The hub turns a robot arm's column on its gearbox. Axis upright; z = 0 is the column's underside, counted downward.

- Column: 32 mm spigot, 3 deep; six M5 screws on 106 mm at 0, 50, 130, 180, 230 and 310 degrees; two 5 mm dowels on 46 mm at 90 and 270.
- Fixed ring: starts at z = 8.5. Its six M6 screws, on 112 mm at 30 degrees and every 60 from there, must be reached from above.
- Seal: 58 mm shaft, z = 10 to 14.
- Crossed roller bearing: bore 50, z = 15 to 28, clamped by a 3 mm washer.
- Gearbox cup: 4 mm boss below the washer, bore 20, held by a 4 mm clamp that the hub's pilot enters by 1.5; eight M6 x 20 on 30 mm, four 4 mm pins on 34 mm, each midway between two screws.
- Cable sleeve: 12 mm outside, on the axis.

Torque peaks at 220 N m, tilting moment at 175. Salt spray reaches the seal. Yearly: 20.

Bearing, seal and gearbox must share one axis, so the hub is a turned part whose steps are cut together. I choose 316 stainless because the seal's land meets salt water, where a coating would wear through.

The steps follow the stack: a 126 mm flange 8 mm thick, the 58 mm land, the 50 mm bearing seat and a 20 mm pilot for washer and cup. The seat is 12.9 mm long for a 13 mm bearing, so the washer clamps the inner ring before it meets the hub.

Torque goes through pins as well as friction. Four 4 mm pins at a 17 mm radius carry 4 × 12.6 × 500 × 0.017 = 427 N m at 500 MPa. On the column's side two dowels share 220 N m at 4.8 kN each.

Six 11 mm holes in the flange let the M6 screws and their key through. A 32 mm recess takes the column's spigot, and a 12 mm bore the cable sleeve.

CAD program (FreeCAD, mm):

```python
"""Turret hub. z = 0 is the flange's underside, 8 below the column's, and z runs down, so the brief's heights are 8 more."""

from math import radians, tan

import FreeCAD as App
import Part
from FreeCAD import Vector

PITCH = {6: 1.0}  # coarse threads
COUNTERBORE = {6: 11}
LEAD_IN = 0.5
SLIP = 0.04  # comes off every pilot and spigot

# The shoulder's joint drive. z runs from the output face into the housing.
BEARING_BORE, BEARING_W = 50, 13  # crossed rollers
SEAL_BORE = 58  # also the bearing's shoulder
CUP_BORE, CUP_PCD = 20, 30  # flexspline: bore, bolt circle
CUP_SCREWS = (6, 20, 8)  # size, length, count; in class 12.9 their friction on greasy faces carries 187 N m
CUP_PINS = (4, 34)  # diameter and circle of four hardened pins, which carry 427 N m more at a shear of 500 MPa

BEARING_AT = 7
WASHER_T = 3
BOSS_T = 4
CLAMP_T = 4
SLEEVE_D = 12
CUP_PIN_IN = 5.5
NIP = 0.1  # a hub's seat is this much shorter than its bearing, so that the washer springs down on the inner ring
TURRET_D = 126
TURRET_T = 8
TURRET_PCD = 106
TURRET_FIX_PCD = 112
MOUTH_D = 32
DOWEL_D, DOWEL_L, DOWEL_PCD = 5, 16, 46  # carry the torque from the hub into the column


def circle_of(pcd, angles, z=0, under=False, start=0):
    """Places on a bolt circle; angles is a count or a list."""
    if isinstance(angles, int):
        angles = [start + 360 * k / angles for k in range(angles)]
    flip = App.Rotation(Vector(1, 0, 0), 180 if under else 0)
    at = App.Placement(Vector(pcd / 2, 0, z), flip)
    return [App.Placement(Vector(), App.Rotation(Vector(0, 0, 1), a)) * at for a in angles]


def revolved(outline):
    """The solid of an outline of (radius, z) about Z."""
    points = [Vector(r, 0, z) for r, z in outline]
    face = Part.Face(Part.makePolygon(points + points[:1]))
    return face.revolve(Vector(), Vector(0, 0, 1), 360)


def placed(places, tool):
    return [tool.transformed(place.toMatrix()) for place in places]


def drill(places, d, depth):
    """Through holes, with 0.5 to spare at both ends."""
    return placed(places, Part.makeCylinder(d / 2, depth + 1, Vector(0, 0, -depth - 0.5)))


def tap(places, m, depth):
    """Blind tapped holes, drilled three pitches deeper."""
    core, end = (m - PITCH[m]) / 2, depth + 3 * PITCH[m]
    return placed(places, revolved([
        (0, 0.5), (m / 2, 0.5), (m / 2, -depth), (core, -depth), (core, -end),
        (0, -end - core / tan(radians(59))),
    ]))


def ream(places, d, depth):
    """Blind reamed holes, drilled 1 deeper."""
    core = round(d - 0.2, 1) / 2
    return placed(places, revolved([
        (0, 0.5), (d / 2, 0.5), (d / 2, -depth), (core, -depth), (core, -depth - 1),
        (0, -depth - 1 - core / tan(radians(59))),
    ]))


def turned(start, outside, inside, edge=LEAD_IN):
    """A turned body with its edges broken. A step is (diameter, z at its end)."""
    def side(steps):
        z, points = start, []
        for d, end in steps:
            points += [Vector(d / 2, 0, z), Vector(d / 2, 0, end)]
            z = end
        return points

    points = side(outside) + side(inside)[::-1]
    outline = []
    for a, b, c in zip(points[-1:] + points, points, points[1:] + points[:1]):
        coming, going = (b - a).normalize(), (c - b).normalize()
        if coming.x * going.z - coming.z * going.x > 0.9:
            outline += [b - coming * edge, b + going * edge]
        else:
            outline.append(b)
    return revolved([(p.x, p.z) for p in outline])


COLUMN_SCREWS = (0, 50, 130, 180, 230, 310)

# The output: seal land, bearing seat, and a pilot for washer and flexspline.
washer = BEARING_AT + BEARING_W
nose = washer + WASHER_T + BOSS_T + 1.5
face = washer - NIP
m, length, count = CUP_SCREWS

hub = turned(
    -TURRET_T,
    [(TURRET_D, 0), (SEAL_BORE, BEARING_AT), (BEARING_BORE, face), (CUP_BORE - SLIP, nose)],
    [(MOUTH_D, 0), (SLEEVE_D, nose)],
)

holes = tap(circle_of(CUP_PCD, count, face), m, length - WASHER_T - BOSS_T - CLAMP_T + 2 * PITCH[m])
holes += ream(circle_of(CUP_PINS[1], 4, face, start=180 / count), CUP_PINS[0] - 0.02, CUP_PIN_IN - NIP)
holes += ream(circle_of(DOWEL_PCD, (90, 270), -TURRET_T, under=True), DOWEL_D - 0.02, DOWEL_L / 2)
holes += drill(circle_of(TURRET_PCD, COLUMN_SCREWS, -TURRET_T, under=True), 5, TURRET_T)
holes += drill(circle_of(TURRET_FIX_PCD, 6, -TURRET_T, under=True, start=30), COUNTERBORE[6], TURRET_T)  # for the screws underneath

result = hub.cut(holes)
Part.show(result)
```
